Inside a plasma chamber, an aluminium shelf gets its power from a stud in the rear wall. This part is the link between them. Heights are from the shelf's underside, lengths from the stud's end face, which looks forward.

- Shelf: one M3 screw, put in from above, 119 mm in front of the stud's face. It must free the shelf without a hand or tool beneath.
- Stud: M4 thread in its end, axis 12.5 mm below the shelf's underside.
- Carries 0.35 A at 750 V and 50 kHz.
- The earthed floor lies 27.5 mm below the shelf's underside. Keep at least 3 mm away from it.
- Surroundings: vacuum, oxygen plasma, and a shelf that may reach 250 °C.
- 150 a year.

At 0.35 A any metal strip will do, so heat, plasma and access decide. I use 5052 aluminium, 1.5 mm thick and 14 mm wide: it is bare metal, bends without cracking and adds no new material to the chamber.

The strip is laser cut with both holes and bent once. The long leg lies against the shelf's underside, and the short leg drops to the stud. That leg ends 19.5 mm below the shelf, so 8 mm remain to the earthed floor.

The shelf's screw needs a thread that nobody has to hold. The front hole is therefore 4.2 mm, for a pressed-in M3 clinch nut. The rear hole is 4.5 mm and clears the M4 screw.

The free corners have 5 mm radii, because sharp corners at 750 V concentrate the field.

CAD program (build123d, mm):

```python
"""Feed strap."""

from build123d import *

UP = (0, 0, 1)
DOWN = (0, 0, -1)
FRONT = (0, -1, 0)
BACK = (0, 1, 0)
RIGHT = (1, 0, 0)
CUT = Mode.SUBTRACT
CLEAR = {3: 3.4, 4: 4.5, 5: 5.5, 6: 6.6}
CLINCH = {3: (4.2, 6.3, 1.5), 4: (5.4, 7.9, 2), 5: (6.4, 8.7, 2)}  # hole, body, height
SHEET = 1.5  # also the inside radius of its bends
ROOM_H = 90
TUBE_L = 165
POST_H = 25.5
PIN_HEAD_T = 2
SHELF_Z = -ROOM_H / 2 + PIN_HEAD_T + POST_H
STRAP_SCREW_Y = 28
STRAP_W, STRAP_T, STRAP_R = 14, 1.5, 5
FEED_Z = -30
BUSH_T = 8
STUD_HEAD = 10
STUD_Y = TUBE_L - BUSH_T - STUD_HEAD


def facing(point, way=UP, across=None):
    return Plane(origin=point, z_dir=way, x_dir=across or (BACK if way[0] else RIGHT))


def at(point, way=UP, across=None):
    """The place of a piece whose own z axis points along way."""
    return Location(facing(point, way, across))


def span(size, middle=0):
    return middle - size / 2, middle + size / 2


def block(xs, ys, zs, mode=Mode.ADD):
    with Locations((min(xs), min(ys), min(zs))):
        Box(*(abs(b - a) for a, b in (xs, ys, zs)), align=Align.MIN, mode=mode)


def rods(d, starts, way, length, mode=Mode.ADD):
    with Locations(*[at(p, way) for p in starts]):
        Cylinder(d / 2, length, align=(Align.CENTER, Align.CENTER, Align.MIN), mode=mode)


def drill(d, starts, way, depth):
    rods(d, starts, way, depth, CUT)


def fold(corner, out, up, length, height, t=SHEET, ears=0):
    """A square bend and its leg. corner: the middle of the sharp outer edge; out: from the web to that edge; ears: how far the leg is longer at each end."""
    plane = Plane(origin=corner, x_dir=out, z_dir=Vector(out).cross(Vector(up)))
    with BuildSketch(plane) as bend:
        with Locations((-2 * t, 2 * t)):
            Circle(2 * t)
            Circle(t, mode=CUT)
        Rectangle(2 * t, 2 * t, align=(Align.MAX, Align.MIN), mode=Mode.INTERSECT)
    extrude(bend.sketch, length / 2, both=True)
    with BuildSketch(plane) as leg:
        with Locations((0, 2 * t)):
            Rectangle(t, height - 2 * t, align=(Align.MAX, Align.MIN))
    extrude(leg.sketch, length / 2 + ears, both=True)


reach, drop = STUD_Y - STRAP_SCREW_Y, SHELF_Z - FEED_Z
with BuildPart() as strap:
    block(span(STRAP_W), (-reach - STRAP_W / 2, -2 * STRAP_T), (-STRAP_T, 0))
    fold((0, 0, 0), BACK, DOWN, STRAP_W, drop + STRAP_W / 2, STRAP_T)
    fillet(strap.edges().filter_by(Axis.Z).group_by(Axis.Y)[0] + strap.edges().filter_by(Axis.Y).group_by(Axis.Z)[0], STRAP_R)
    drill(CLINCH[3][0], [(0, -reach, 0)], DOWN, STRAP_T)
    drill(CLEAR[4], [(0, 0, -drop)], FRONT, STRAP_T)

result = strap.part
```
